In the welded base of a motion simulator, this member ties two side rails together and carries the ends of two lengthwise spines. The rails are 50 mm square tubes with inner faces 475 mm apart; the spines, also 50 mm square, butt against one side at 87.5 mm each side of the middle, and on the front member two 50 mm sockets butt against the other side at ±164 mm. All tops are level, 55 mm above the floor, under a flat tray, and each spine can bring 4.4 kN up or down; 120 are needed a year, for dry indoor use.

The member is a short beam between the rails, loaded 150 mm from each end: 4.4 kN × 150 mm = 660 N·m if I count the ends as free. A 50 × 50 × 3 tube in S235 has a section modulus of about 7.9 cm³, so it sees 84 MPa against a yield of 235.

The same 50 mm as its neighbours gives flush tops for the tray and full faces for the welds. It also leaves 5 mm above the floor.

It is sawn square to 475 mm and has no holes, since the tray that lies on it is screwed to the spines, and everything else that meets it is welded. Without holes or handed ends, one piece serves front and rear.

The part in build123d (millimetres):

```python
"""Base cross tube, drawn along x about its middle, which lies 30 mm above the floor."""

from build123d import *

PAIR_Y = 175
SQUARE, TUBE_WALL, TUBE_R = 50, 3, 5
RAIL_Y = 3 * PAIR_Y / 2
CROSS_L = 2 * RAIL_Y - SQUARE
CUT = Mode.SUBTRACT
width = SQUARE
height = SQUARE
length = CROSS_L

with BuildPart() as tube:
    with BuildSketch(Plane.YZ):
        RectangleRounded(width, height, TUBE_R)
        RectangleRounded(width - 2 * TUBE_WALL, height - 2 * TUBE_WALL, TUBE_R - TUBE_WALL, mode=CUT)
    extrude(amount=length / 2, both=True)

result = tube.part
```
